Three optical ports stand on a deck at the top of a handheld tester and need guarding in the pouch. The guard stays attached, opens past 110 degrees with a thumb, and stays where it is left.

Heights are from the deck's face, X and Y from the middle port's axis, with Y positive to the rear. The middle port is 18 mm across up to height 8.5 and 13.5 mm above, and 18.5 tall. Posts 10 tall stand at (±15.5, -4). A wall 7.4 tall runs behind them, up to Y 13.3.

Hinge pins of 2 mm lie along X at Y 16, height 5.5, and are free between X 9.5 and 15.5 on each side. Rubber pads press up from below there, to height 3.7. The pins' supports, 4 mm wide on either side of each free length, reach height 7.7. The guard sits in a rubber-lined bay: floor at height 3, sides at X ±22.4 there, leaning out 15 degrees. That is at the housing's seam, Y 0; from there to the front and rear the floor falls and the sides widen by 0.6 degrees. The lining has dimples of 0.75 radius at X ±23.6, Y -16, height 7. The housing is 37 mm thick. Expect drops from 1 m.

The bay already has side walls, so the cover needs none. It is a hood of front, top and rear wall, with its ends 0.2 mm clear of the rubber at the seam. It is injection-moulded in PC-ABS, which stands knocks, with walls of 2 mm. Its top is at 21 mm, which leaves 0.5 mm over the middle port.

Two arms, 5.6 mm wide, drop from the rear wall to the pins. Their 2.2 mm holes turn freely. Their round knuckles, of 2.2 mm radius, press 0.4 mm into the rubber pads, and that friction holds the cover at any angle without a spring.

Round nubs of 0.85 mm radius on the ends of the front wall snap into the dimples. Three raised pads on the front give the thumb a hold. Ribs stiffen the walls, and one more hangs from the top near each open end. The rear wall stops at 8.1 mm, above the hinge supports.

The model, in FreeCAD:

```python
"""Cover."""

import FreeCAD as App
import Part
from FreeCAD import Vector
from math import radians, sin, tan

HALF, WALL, DRAFT = 17.5, 2.5, 0.6
FLOOR = HALF - WALL
BAY_X = 22.4
BAY_Y = 154
BAY_ANGLE = 15
RIB = 1.3
DECK_Y = 151
COVER_TOP, COVER_CREASE, COVER_FRONT, COVER_T, COVER_GAP = 21, 16.9, 17.2, 2, 0.2
THUMB_PADS, THUMB_H = [(6.5, 16.1, 5.1, 12.9), (4.3, 11.9, 3, 8.8), (2.1, 7.8, 0.4, 4.7)], 0.7  # half width and height at top and bottom
HINGE_Y = 16
HINGE_Z = 5.5
KNUCKLE_R = 2.2
LUG_X = 5.5
LUG_W = 4
ARM_W = 5.6
PIN_D = 2
ARM_X = LUG_X + LUG_W + COVER_GAP
COVER_RIBS, SKIRT_X = [(-9, -16), (0, -16), (9, -16), (0, 16)], 23.5
NUB_Y, NUB_Z, NUB_R, NUB_OUT = 16, 7, 0.85, 1.2  # a nub reaches 0.8 into the bay's rubber lining

X_AXIS = Vector(1, 0, 0)
FRONT_VIEW = App.Rotation(X_AXIS, 90)  # x, y become x, z
SIDE_VIEW = App.Rotation(Vector(1, 1, 1), 120)  # x, y become y, z


def both(rows):
    return rows + [(-x, y) for x, y in reversed(rows)]


def outline(rows, radii):
    """A symmetric face in the XY plane, with a corner radius for each row."""
    points = [Vector(x, y, 0) for x, y in both(rows)]
    radii = radii + radii[::-1]
    corners = []
    for i, (point, r) in enumerate(zip(points, radii)):
        back = (points[i - 1] - point).normalize()
        ahead = (points[(i + 1) % len(points)] - point).normalize()
        half_angle = back.getAngle(ahead) / 2
        length = r / tan(half_angle)
        middle = point + (back + ahead).normalize() * (r / sin(half_angle) - r)
        corners.append((point + back * length, middle, point + ahead * length))
    edges = []
    for i, (start, middle, end) in enumerate(corners):
        edges.append(Part.LineSegment(corners[i - 1][2], start).toShape())
        if radii[i] > 0:
            edges.append(Part.Arc(start, middle, end).toShape())
    return Part.Face(Part.Wire(edges))


def prism(points, direction):
    return Part.Face(Part.makePolygon(points + points[:1])).extrude(direction)


def bay_x(height):
    return BAY_X + (height - BAY_Y) * tan(radians(BAY_ANGLE))


NUB_X = bay_x(DECK_Y + NUB_Z) - COVER_GAP + NUB_OUT - NUB_R  # centre of a nub's round end
COVER_SEAT = BAY_Y - DECK_Y - (FLOOR + 1) * tan(radians(DRAFT))
COVER_HEM = HINGE_Z + KNUCKLE_R + 0.4  # lower edge of the cover's rear wall


def cover_section(inset):
    """The cover seen from its side, full or as the room inside it."""
    front, crease, top = COVER_FRONT - inset, COVER_CREASE - 0.45 * inset, COVER_TOP - inset
    section = outline(
        [(front + 0.1, -5), (front - 0.4, crease), (front - 5 + 0.5 * inset, top)],
        [0, 0.5, 6 - inset],
    )
    section.Placement = App.Placement(Vector(-30, 0, 0), SIDE_VIEW)
    return section.extrude(Vector(60, 0, 0))


def cover_outline():
    """The cover seen from the front."""
    front = outline([(bay_x(DECK_Y + z) - COVER_GAP, z) for z in (COVER_SEAT, 30)], [2, 2])
    front.Placement = App.Placement(Vector(0, -30, 0), FRONT_VIEW)
    return front.extrude(Vector(0, 60, 0))


room = cover_section(COVER_T)
for x, y in COVER_RIBS:
    ends = []
    for width, depth, z in ((RIB - 0.3, 4, COVER_HEM + 1), (RIB, 11, COVER_TOP)):
        ends.append(Part.makePolygon([
            Vector(x - width / 2, y - depth / 2, z),
            Vector(x + width / 2, y - depth / 2, z),
            Vector(x + width / 2, y + depth / 2, z),
            Vector(x - width / 2, y + depth / 2, z),
            Vector(x - width / 2, y - depth / 2, z),
        ]))
    rib = Part.makeLoft(ends, True, True)
    room = room.cut(rib)
skirt_low = RIB / 2 - 5 * tan(radians(1))
for s in (1, -1):
    skirt = prism(
        [
            Vector(s * SKIRT_X + x, -20, COVER_TOP + z)
            for x, z in [(-skirt_low, -5), (skirt_low, -5), (RIB / 2, 0), (-RIB / 2, 0)]
        ],
        Vector(0, 40, 0),
    )
    room = room.cut(skirt)

cover = cover_section(0).cut(room).common(cover_outline())

# the rear wall clears the hinge supports, and the bay's sides when open
clearance = prism(
    [
        Vector(x, 0, z)
        for x, z in [
            (-30, 0), (30, 0), (30, COVER_HEM + 5), (BAY_X - 1, COVER_HEM + 2), (BAY_X - 1, COVER_HEM),
            (1 - BAY_X, COVER_HEM), (1 - BAY_X, COVER_HEM + 2), (-30, COVER_HEM + 5),
        ]
    ],
    Vector(0, 30, 0),
)
cover = cover.cut(clearance)

for start in (ARM_X, -ARM_X - ARM_W):
    arm = prism(
        [
            Vector(start, y, z)
            for y, z in [
                (HINGE_Y - KNUCKLE_R, HINGE_Z), (HINGE_Y + 1.3, HINGE_Z), (HINGE_Y + 1.1, COVER_HEM),
                (HINGE_Y, COVER_CREASE - 1), (HINGE_Y - KNUCKLE_R - 0.3, COVER_CREASE + 1),
            ]
        ],
        Vector(ARM_W, 0, 0),
    )
    hinge = Vector(start, HINGE_Y, HINGE_Z)
    knuckle = Part.makeCylinder(KNUCKLE_R, ARM_W, hinge, X_AXIS)
    pin_hole = Part.makeCylinder(PIN_D / 2 + 0.1, ARM_W, hinge, X_AXIS)
    cover = cover.fuse(arm.fuse(knuckle).cut(pin_hole))

for a, top, b, bottom in THUMB_PADS:
    face = outline([(b, bottom), (a, top)], [0.4, 0.4])
    face.Placement = App.Placement(Vector(0, 1 - COVER_FRONT, 0), FRONT_VIEW)
    pad = face.extrude(Vector(0, -0.7 - THUMB_H, 0))
    rim = [e for e in pad.Edges if e.CenterOfMass.y < 0.31 - COVER_FRONT - THUMB_H]
    cover = cover.fuse(pad.makeChamfer(0.3, rim))

nub_centre = Vector(NUB_X, -NUB_Y, NUB_Z)
nub = Part.makeCylinder(NUB_R, 1, nub_centre - X_AXIS, X_AXIS).fuse(
    Part.makeSphere(NUB_R, nub_centre, X_AXIS, 0, 90, 360)
)
cover = cover.fuse(nub).fuse(nub.mirror(Vector(0, 0, 0), X_AXIS))

result = cover.removeSplitter()
Part.show(result)
```
